Design the upright side wall of a wall-hung dartboard cabinet; we need 12,000 a year. Measure from its front edge, inner face and mid-height.

- Top and bottom boards, 19 mm thick and 75 mm deep, lie 570 mm apart. Each presents two glued 8 mm dowels, standing out 19 mm, at 16 and 48 mm from the front and 9.5 mm outward of the inner face.
- A 9 mm back panel has its front face 61 mm from the front edge and reaches 5.5 mm past the inner face, over the full height.
- Two bought hinges, centred 196 mm above and below mid-height, wrap a 19 mm wall. Their inside bend radius is 1.6 mm. Each takes two 3.5 x 16 screws through its 2 mm leaf, 11 mm from the front and 20 mm either side of its centre.

The side carries up to 430 N in tension, and each hinge pulls or pushes sideways with 59 N. It is indoors, in view, and matches black furniture.

The hinges fix the thickness at 19 mm, and the top and bottom fix the length and depth, so this is a 570 x 75 x 19 mm board. Painted pine suits it: moulded strip is cut to length with the grain upright, along the tension.

The back's groove is 9.5 mm wide and 6 mm deep, which leaves 0.5 mm for glue and scatter each way. It runs out at both ends, so the panel can slide in from above. A 4.5 mm lip remains behind it.

Dowel bores are 20 mm deep, 1 mm more than the dowels need. They enter end grain, so the long engagement helps the glue.

The front edges have 1.5 mm chamfers. A square corner would foul the hinge's 1.6 mm inside radius; the chamfer clears it and is kinder to hands. Hinge pilots are 2.4 mm across and 14.5 mm deep, which takes the 14 mm of screw that passes the leaf and leaves 4.5 mm of wood, so nothing shows outside.

The model, in CadQuery:

```python
"""Side."""

import cadquery as cq

HEIGHT = 608
WALL = 19
DEPTH = 75
SIDE_EASE = 1.5  # chamfer on the edges that the hinges wrap
INSIDE_H = HEIGHT - 2 * WALL
BACK_T, BACK_Y, GROOVE_DEEP, PLAY = 9, 61, 6, 0.5  # the back sits in a groove
DOWEL_D, DOWEL_L, DOWEL_IN_RAIL, DOWEL_Y = 8, 30, 11, (16, 48)  # corner dowels
SIDE_BORE = DOWEL_L - DOWEL_IN_RAIL + 1
HINGE_Z = HEIGHT / 2 - 108
CASE_SCREW_Y = 11
CASE_SCREW_Z = 20
HINGE_SCREW = (3.5, 16, 2.4)
PILOT_DEEP = 14.5


def case_board(length, groove_length, ease):
    """A wall of the case: inner face on z = 0, front edge on y = 0."""
    groove = (
        cq.Workplane("XY")
        .center(0, BACK_Y + (BACK_T + PLAY) / 2)
        .rect(groove_length, BACK_T + PLAY)
        .extrude(-GROOVE_DEEP)
    )
    return (
        cq.Workplane("XY", origin=(0, 0, -WALL))
        .box(length, DEPTH, WALL, centered=(True, False, False))
        .faces("<Y")
        .edges("|X")
        .chamfer(ease)
        .cut(groove)
    )


SIDE_DOWELS = [(y, -WALL / 2) for y in DOWEL_Y]
SIDE_PILOTS = [(i * HINGE_Z + j * CASE_SCREW_Z, CASE_SCREW_Y) for i in (-1, 1) for j in (-1, 1)]

dowels = (
    cq.Workplane("YZ", origin=(INSIDE_H / 2, 0, 0))
    .pushPoints(SIDE_DOWELS)
    .circle(DOWEL_D / 2)
    .extrude(-SIDE_BORE)
)
pilots = cq.Workplane("XY").pushPoints(SIDE_PILOTS).circle(HINGE_SCREW[2] / 2).extrude(-PILOT_DEEP)

side = (
    case_board(INSIDE_H, HEIGHT, SIDE_EASE)
    .cut(dowels)
    .cut(dowels.mirror("YZ"))
    .cut(pilots)
)

result = side
```
